This ring sits still in a 110 mm H7 housing bore, 40 mm wide, with housing fillets up to 2 mm and an oil port at mid-width that may meet it at any angle. Inside it run two rows of 13 barrel rollers, 17 mm thick and 14.5 mm long with a 48.5 mm crown radius. Their centres lie 41.985 mm from the bearing's centre on lines leaning 13.2 degrees either side of the mid-plane, and each needs 0.015 mm of clearance.

The inner unit tilts 2 degrees in running and swings right out for washing, when rollers hang up to 0.6 mm outward; it must stay captive and swing back. It goes in crosswise, with cages 91.4 mm across and three rollers of each row left out, at top and bottom; these snap in last. The heaviest roller presses with 4.4 kN in running and 43 kN in a jam. We need 50,000 a year.

Both rows must pivot about one point, so they share one spherical raceway of 41.985 + 8.5 + 0.015 = 50.5 mm radius. The contact loads call for 100Cr6 at 60 HRC; by ISO 76 the permissible dent comes at about 41 kN a roller, so the bearing misses the jam load by 5%, at its inner ring's raceway. This ring's hollow raceway bears it: over 13.9 mm of roller, 190.6 × √(43,000 / 13.9 × (1/8.5 − 1/50.5)) = 3,300 MPa, or about 3,500 MPa with the crown, against 4,000 MPa allowed.

The ring is forged, then turned, since the sphere is an undercut. After drilling and hardening it is ground and superfinished. The mouths narrow to 93.7 mm: the cages pass, but the 101 mm sphere of rollers stays captive. A 15-degree cone opens 0.67 mm beyond the sphere at the face, enough for rollers hanging 0.6 mm out, and an R1 lip leads them in.

A groove 5.5 mm wide and 1 mm deep meets the port at any angle and leaves 3.5 mm of wall. Three 3 mm holes open between the rows, clear of the loaded contacts even at 2 degrees. Outside corners of R2.5 clear the housing's fillets.

The model, in FreeCAD:

```python
"""Outer ring."""

import math

import FreeCAD as App
import Part
from FreeCAD import Vector

OUTSIDE, WIDTH, CORNER = 110, 40, 2.5
SPHERE_R = 50.5
MOUTH_D, MOUTH_ANGLE, LIP_R = 94.2, 15, 1  # a shallow cone and a rounded lip lead swung-out rollers back in
GROOVE_W, GROOVE_DEPTH = 5.5, 1
OIL_HOLES, OIL_HOLE_D, OIL_HOLE_ANGLE = 3, 3, 84

r, h = OUTSIDE / 2, WIDTH / 2

# the lip's arc touches the mouth's cone and the sphere
sin_a, cos_a = math.sin(math.radians(MOUTH_ANGLE)), math.cos(math.radians(MOUTH_ANGLE))
across = MOUTH_D / 2 * cos_a - h * sin_a + LIP_R
along = math.sqrt((SPHERE_R + LIP_R) ** 2 - across**2)
lip_x = across * cos_a + along * sin_a
lip_z = along * cos_a - across * sin_a
cone_x, cone_z = lip_x - LIP_R * cos_a, lip_z + LIP_R * sin_a
scale = SPHERE_R / (SPHERE_R + LIP_R)
sphere_x, sphere_z = lip_x * scale, lip_z * scale

# halfway points of the lip's and the corner's arcs
lip_mid = (math.atan2(lip_z, lip_x) - math.radians(MOUTH_ANGLE)) / 2
lip_mid_x, lip_mid_z = lip_x - LIP_R * math.cos(lip_mid), lip_z - LIP_R * math.sin(lip_mid)
corner_mid = CORNER * (1 - math.sqrt(0.5))


def line(*points):
    return Part.makePolygon([Vector(x, 0, z) for x, z in points]).Edges


def arc(*points):
    return [Part.Arc(*[Vector(x, 0, z) for x, z in points]).toShape()]


edges = (
    line((MOUTH_D / 2, h), (r - CORNER, h))
    + arc((r - CORNER, h), (r - corner_mid, h - corner_mid), (r, h - CORNER))
    + line(
        (r, h - CORNER),
        (r, GROOVE_W / 2),
        (r - GROOVE_DEPTH, GROOVE_W / 2 - GROOVE_DEPTH),
        (r - GROOVE_DEPTH, -GROOVE_W / 2 + GROOVE_DEPTH),
        (r, -GROOVE_W / 2),
        (r, -h + CORNER),
    )
    + arc((r, -h + CORNER), (r - corner_mid, -h + corner_mid), (r - CORNER, -h))
    + line((r - CORNER, -h), (MOUTH_D / 2, -h), (cone_x, -cone_z))
    + arc((cone_x, -cone_z), (lip_mid_x, -lip_mid_z), (sphere_x, -sphere_z))
    + arc((sphere_x, -sphere_z), (SPHERE_R, 0), (sphere_x, sphere_z))
    + arc((sphere_x, sphere_z), (lip_mid_x, lip_mid_z), (cone_x, cone_z))
    + line((cone_x, cone_z), (MOUTH_D / 2, h))
)
ring = Part.Face(Part.Wire(edges)).revolve(Vector(0, 0, 0), Vector(0, 0, 1), 360)

oil_hole = Part.makeCylinder(
    OIL_HOLE_D / 2, r - SPHERE_R + 1, Vector(SPHERE_R - 1, 0, 0), Vector(1, 0, 0)
)
for i in range(OIL_HOLES):
    ring = ring.cut(
        oil_hole.rotated(Vector(0, 0, 0), Vector(0, 0, 1), OIL_HOLE_ANGLE + i * 360 / OIL_HOLES)
    )

result = ring
Part.show(result)
```
